Design the steel core of an induction rotor: 0.6 N m at up to 24,000 rpm, two poles.

It faces a stator of 35 bore, 72 long, with 18 slots; keep the air gap between 0.25 and 0.4. It is shrunk onto a solid magnetic steel shaft with a 20.04 seat, and torque passes through that fit alone.

A cage of aluminium-silicon casting alloy is cast through the core. Its end rings span diameters 23.6 to 33.6 and must cover every bar. This alloy conducts poorly, so the bars need all the section that the steel can spare. Torque must not pulse as rotor and stator slots pass. The casting die leaves the raw surfaces rough, and the gap must be even all round.

Stamped 0.35 mm M270-35A sheets, interlocked into a 72 mm stack, keep eddy losses low.

There are 16 slots against the stator's 18, so they never all line up. The stack is also twisted 20 degrees, one stator slot, which evens out the torque.

Slots reach from diameter 24 to 33.2, inside the end rings. The teeth between them are only 2 wide, which gives the bars the rest. The 2 mm of steel left inside the slots would be thin for two-pole flux alone, but the solid shaft carries flux too.

The slots are closed by a 0.6 mm bridge. It keeps the molten metal in, and is still wider than 1.5 sheets, so it can be punched. The stack is cast with 0.1 mm of stock on bore and outside. The bore is then ground to 20, for 0.04 of interference, and the outside to 34.4 on the shaft, so the 0.3 gap runs true.

The model, in FreeCAD:

```python
"""Rotor core."""

import math

import FreeCAD as App
import Part
from FreeCAD import Vector

STACK = 72
STATOR_BORE = 35
AIR_GAP = 0.3
SLOTS = 18
ROTOR_D = STATOR_BORE - 2 * AIR_GAP
ROTOR_BORE = 20
BARS, SKEW, ROTOR_TOOTH = 16, 360 / SLOTS, 2  # closed slots, skewed by one stator slot
BAR_ID, BAR_OD, BAR_R = 24, 33.2, 1  # bars and rings are sized for die-casting alloy: 1.2 ohm a phase when hot


def rod(d, start, end):
    """A cylinder along z between two heights."""
    return Part.makeCylinder(d / 2, end - start, Vector(0, 0, start))


def corner(r, side):
    """Start, middle and end of a slot's corner arc, from the tooth at +x to radius r.

    side is 1 at the slot's inner end and -1 at its outer end.
    """
    y = ROTOR_TOOTH / 2 + BAR_R
    centre = Vector(math.sqrt((r + side * BAR_R) ** 2 - y**2), y, 0)
    to_tooth = Vector(0, -1, 0)
    to_end = Vector(centre).normalize() * -side
    to_middle = (to_tooth + to_end).normalize()
    return [centre + direction * BAR_R for direction in (to_tooth, to_middle, to_end)]


def slot_profile():
    """The first slot's outline at z = 0, with rounded corners."""
    pitch = 2 * math.pi / BARS

    def across(p):
        """The same point on the slot's other side."""
        return Vector(
            p.x * math.cos(pitch) + p.y * math.sin(pitch),
            p.x * math.sin(pitch) - p.y * math.cos(pitch),
            0,
        )

    middle = Vector(math.cos(pitch / 2), math.sin(pitch / 2), 0)
    i1, i2, i3 = corner(BAR_ID / 2, 1)
    o1, o2, o3 = corner(BAR_OD / 2, -1)
    curves = [
        Part.LineSegment(i1, o1),
        Part.Arc(o1, o2, o3),
        Part.Arc(o3, middle * (BAR_OD / 2), across(o3)),
        Part.Arc(across(o3), across(o2), across(o1)),
        Part.LineSegment(across(o1), across(i1)),
        Part.Arc(across(i1), across(i2), across(i3)),
        Part.Arc(across(i3), middle * (BAR_ID / 2), i3),
        Part.Arc(i3, i2, i1),
    ]
    return Part.Wire([curve.toShape() for curve in curves])


def skewed_bars():
    """The rotor's slots, between teeth of even width."""
    spine = Part.makePolygon([Vector(0, 0, 0), Vector(0, 0, STACK)])
    helix = Part.Wire(Part.makeHelix(STACK * 360 / SKEW, STACK, 1).Edges)
    sweep = Part.BRepOffsetAPI.MakePipeShell(spine)
    sweep.setAuxiliarySpine(helix, True, 0)
    sweep.add(slot_profile())
    sweep.build()
    sweep.makeSolid()
    bar = sweep.shape()
    return [bar.rotated(Vector(0, 0, 0), Vector(0, 0, 1), i * 360 / BARS) for i in range(BARS)]


stock = 0

core = rod(ROTOR_D + 2 * stock, 0, STACK)
core = core.cut(rod(ROTOR_BORE - 2 * stock, 0, STACK))
core = core.cut(skewed_bars())

result = core
Part.show(result)
```
